The deck of a lifting table hangs on two hinges at its front end; this piece joins one hinge to the welded deck frame. Datum: the hinge axis.

- Above: the underside of a 12 mm deck flange, at +88.
- Behind: the front edge of an 8 mm upright web, at 42, to be joined over its height.
- Pivot pin held in this piece: seat 36 H7, 20 mm long, a 60 mm flange on the outer face, three M6 on a 48 mm circle with one straight up.
- The lift's arm, 20 mm thick, swings 4 mm inside the inner face.
- Nothing may hang more than 100 mm below the axis.
- Load: 3.5 kN vertical, in the middle of the arm's thickness.
- Both hinges of a deck must line up. 80 a year.

The load acts 24 mm to the side of this plate, so it is bent sideways at its top weld. With 84 x 20 mm there, the stress is 3.5 kN x 24 mm / 5,600 mm³ = 15 MPa. That makes a plain rectangle of 20 mm S355 enough, and the same thickness gives the pin its seat.

The block is 84 mm wide, so its rear edge butts on the web while the axis stays in the middle. It reaches 88 mm up to the flange and 40 mm down, which leaves 22 mm of steel under the bore. Welded to both flange and web, it is held in two directions.

Laser cutting leaves the seat undersize. Both seats are reamed in line once the deck frame is welded, and their mouths have 0.5 mm chamfers for the pin.

The model, in CadQuery:

```python
"""Head block."""

import cadquery as cq

THICK = 20
PAD_T = 12
PIN_SEAT = 36
PIN_CIRCLE = 24
LEAD_IN = 0.5
ARM_W = 80
CLOSED = 150
FOOT = (-750, 140)
HEAD = (FOOT[0], FOOT[1] + CLOSED)
DECK_Z = 395
DECK_T = 5
DECK_UNDER = DECK_Z - DECK_T
FLANGE_Z = DECK_UNDER - PAD_T
DECK_BLOCK_W = 84


def pin_seat(piece, angle=0):
    """The bore of a pivot pin, 36 H7, and the three M6 threads for its flange."""
    return (
        piece.faces(">Z")
        .workplane(origin=(0, 0, THICK))
        .hole(PIN_SEAT)
        .faces(">Z")
        .workplane(origin=(0, 0, THICK))
        .polarArray(PIN_CIRCLE, angle, 360, 3)
        .hole(6)
    )


def lead_ins(piece, seat):
    """Chamfers the mouths of these bores in a thick plate."""
    return (
        piece.edges("%CIRCLE")
        .filter(lambda e: abs(2 * e.radius() - seat) < 0.05)
        .chamfer(LEAD_IN)
    )


top = FLANGE_Z - HEAD[1]

head = (
    cq.Workplane("XY")
    .center(0, (top - ARM_W / 2) / 2)
    .rect(DECK_BLOCK_W, top + ARM_W / 2)
    .extrude(THICK)
)
head = pin_seat(head, 90)
head = lead_ins(head, PIN_SEAT)

result = head
```
